The rear axle of a mobile platform rocks by ±3° about two pins. This piece joins the axle plate to one pin. There are two on each platform, so ten a year.

Datum: the pin's axis, and the axle plate's edge.
- The plate's underside lies 15 mm above the axis. The plate is 10 mm thick.
- On a line 10 mm in from the edge, it has 6.6 mm holes at 15 mm each side of the axis, and reamed 5 mm holes at 25 mm each side.
- The pin turns in a bought bronze bush, 12 mm inside and 16 mm outside. Its barrel is 18 mm long, and its 2 mm flange lies outside the plate's edge.
- The pin presses up with 500 N when the platform is lifted. The axle's two wheels, at their drives' peak, add 340 N along the axis.
- The wheels touch the floor 9 mm beyond the plate's outer edge. So on the floor, with 25 kg on top, the pin at that edge presses down instead: 300 N at rest, and up to 700 N at the drives' peak.
- Any piece must fit any axle without reaming at assembly.

The pin's force presses the inner piece against the plate, but on the floor it pulls the outer one off. There the screws hold this pull and resist the push along the axis: 700 N + 340 N × 15 mm / 10 mm = 1210 N, shared by two M6. That is about 600 N each, which is little for an M6. Strength does not set the size. The bush and the holes do.

I mill it from 6061, 20 mm thick to take the 18 mm barrel, and 62 mm wide. That leaves nearly 3 mm of metal outside the dowels. Above the 16 mm bore stand 7 mm, and below it 8 mm. The lower corners are cut off at 8 mm.

Two exact dowel holes would demand an exact distance in both pieces. So one is a reamed hole, which places the block. The other is a slot, 6 mm long and 5 mm wide, that points at the first and only lines the block up. The bore has a 0.5 mm lead-in for pressing the bush.

The part in build123d (millimetres):

```python
"""Pivot block. The pin's axis is z, y points up to the axle plate, and the face at z = 20 lies at the plate's edge."""

from build123d import *

LEAD_IN, SEAT_LEAD_IN = 0.5, 0.3
PITCH = {3: 0.5, 4: 0.7, 5: 0.8, 6: 1, 8: 1.25}
CORE_HOLE = {4: 3.3, 5: 4.2, 6: 5, 8: 6.8}
DOWEL_D = 5
DOWEL_DEPTH = 7
BLOCK_THREAD = 13
DOWEL_SLOT = 6  # overall; one dowel places a piece, and the other lines it up in this slot, so their distance may be 0.4 off
AXLE_PLATE_Z = 137
PIVOT_Z, PIVOT_T, PIVOT_BELOW, PIVOT_CHAMFER = 122, 20, 16, 8
PIVOT_W, PIVOT_SCREWS, PIVOT_DOWELS = 62, [(x, PIVOT_T / 2) for x in (-15, 15)], [(x, PIVOT_T / 2) for x in (-25, 25)]
BUSH_D = 16


def tapped(size, depth):
    """A blind thread, with the core hole three pitches deeper."""
    Hole(size / 2, depth)
    Hole(CORE_HOLE[size] / 2, depth + 3 * PITCH[size])


def dowel_hole(depth):
    """Reamed H7, with a lead-in."""
    CounterSinkHole(DOWEL_D / 2, DOWEL_D / 2 + SEAT_LEAD_IN, depth, 90)


def round_edges(part, *diameters):
    """The circular edges of these diameters."""
    return [e for e in part.edges().filter_by(GeomType.CIRCLE) if any(abs(2 * e.radius - d) < 1e-4 for d in diameters)]


def block_outline(width, above, below, corner):
    """A block that hangs from a plate, about the axis of its bore."""
    half = [(width / 2 - corner, -below), (width / 2, corner - below), (width / 2, above)]
    return half + [(-x, y) for x, y in reversed(half)]


def top_face(above):
    """The face by which a block hangs: x across it, y along its bore."""
    return Plane((0, above, 0), x_dir=(-1, 0, 0), z_dir=(0, 1, 0))


def dowel_slot():
    """The room of a slot as wide as its dowel, with a lead-in."""
    with BuildPart() as slot:
        with BuildSketch():
            SlotOverall(DOWEL_SLOT, DOWEL_D)
        extrude(amount=-DOWEL_DEPTH)
        with BuildSketch():
            SlotOverall(DOWEL_SLOT + 2 * SEAT_LEAD_IN, DOWEL_D + 2 * SEAT_LEAD_IN)
        extrude(amount=-SEAT_LEAD_IN, taper=45)
    return slot.part


def dowel_seats(hole, slot):
    """A reamed hole, and a slot that points at it."""
    with Locations(hole):
        dowel_hole(DOWEL_DEPTH)
    with Locations(slot):
        add(dowel_slot(), mode=Mode.SUBTRACT)


width = PIVOT_W
above = AXLE_PLATE_Z - PIVOT_Z
bore = BUSH_D
screws = PIVOT_SCREWS
dowels = PIVOT_DOWELS
set_screw = False

with BuildPart() as piece:
    with BuildSketch():
        Polygon(*block_outline(width, above, PIVOT_BELOW, PIVOT_CHAMFER), align=None)
        Circle(bore / 2, mode=Mode.SUBTRACT)
    extrude(amount=PIVOT_T)
    chamfer(round_edges(piece, bore), LEAD_IN)
    with Locations(top_face(above)):
        with Locations(*screws):
            tapped(6, BLOCK_THREAD)
        dowel_seats(*dowels)
    if set_screw:
        with Locations(Plane((0, -PIVOT_BELOW, PIVOT_T / 2), z_dir=(0, -1, 0))):
            Hole(3, PIVOT_BELOW)

result = piece.part
```
